The cover over each rotor head needs a wall on the side toward the middle of the robot. The finished cover is lowered from above onto a machine that is already wired, and this wall carries its inboard end.

Heights are from the floor, widths from the machine's long centre line. The folded hood that it is welded to is 1.5 mm 5052 sheet. Its outer faces are 226 mm out at 168 mm height and 167 mm out at 452 mm, with 3 mm outer bend radii. Two frame rails pass below, from 89.5 to 114.5 mm out on each side, with their tops at 192 mm and 3 mm corner radii. A 40 mm drive shaft at 252 mm meets a 55 mm sleeve in the plane of this wall, and both swing a little. Cables pass up to 87 mm out and 323 mm high.

It sees splashes and knocks, and we need 40 a year.

Since the cover comes down over shaft and cables, the opening has to be a notch that is open below, not a hole. A flat 1.5 mm 5052 sheet matches the hood for welding, and laser cutting gives the whole outline at once.

The outside follows the hood's section, with 3 mm radii at the upper corners so that the weld has an even gap.

The notch has two steps. The lower one is 233 mm wide and ends at 192 mm, so the wall drops over both rails with 2 mm to spare at each side and rests on their tops. The upper one is 200 mm wide and rises to 345 mm. It clears the cables by 13 mm sideways and 22 mm above, and leaves 11.5 mm of bearing length on the flat top of each rail. Its upper corners have a 20 mm radius, which avoids a sharp start for cracks. Above it, 107 mm of sheet ties the two legs together.

The model, in build123d:

```python
"""Inner wall. It lies flat: x is the width from the machine's centre line, y the height from the floor."""

from typing import NamedTuple
from build123d import *

TUBE = 25
RAIL_Y = 102
RAIL_Z = 167
RAIL_TOP = RAIL_Z + TUBE
RAIL_OUT = RAIL_Y + TUBE / 2
COVER_T = 1.5
COVER_LOW = 168
COVER_TOP = 452
COVER_FOOT = 226  # half the depth below
COVER_CROWN = 167  # half the depth on top
SHAFT_NOTCH = 100
SHAFT_NOTCH_TOP = 345


class Folded(NamedTuple):
    """A sheet along x whose outer face runs through these (y, z) corners, turning left at each."""
    corners: list
    t: float
    r: float


HOOD = Folded([(COVER_FOOT, COVER_LOW), (COVER_CROWN, COVER_TOP), (-COVER_CROWN, COVER_TOP), (-COVER_FOOT, COVER_LOW)], COVER_T, COVER_T)


def wall_outline():
    with BuildSketch() as sketch:
        Polygon(*HOOD.corners, align=None)
        fillet(sketch.vertices().group_by(Axis.Y)[-1], 2 * COVER_T)
    return sketch.sketch


with BuildPart() as part:
    extrude(wall_outline(), COVER_T)
    with BuildSketch():  # rests on the rails, and passes the cardan shaft and the cables
        with Locations((0, COVER_LOW)):
            Rectangle(2 * RAIL_OUT + 4, 2 * (RAIL_TOP - COVER_LOW))
            RectangleRounded(2 * SHAFT_NOTCH, 2 * (SHAFT_NOTCH_TOP - COVER_LOW), 20)
    extrude(amount=COVER_T, mode=Mode.SUBTRACT)

result = part.part
```
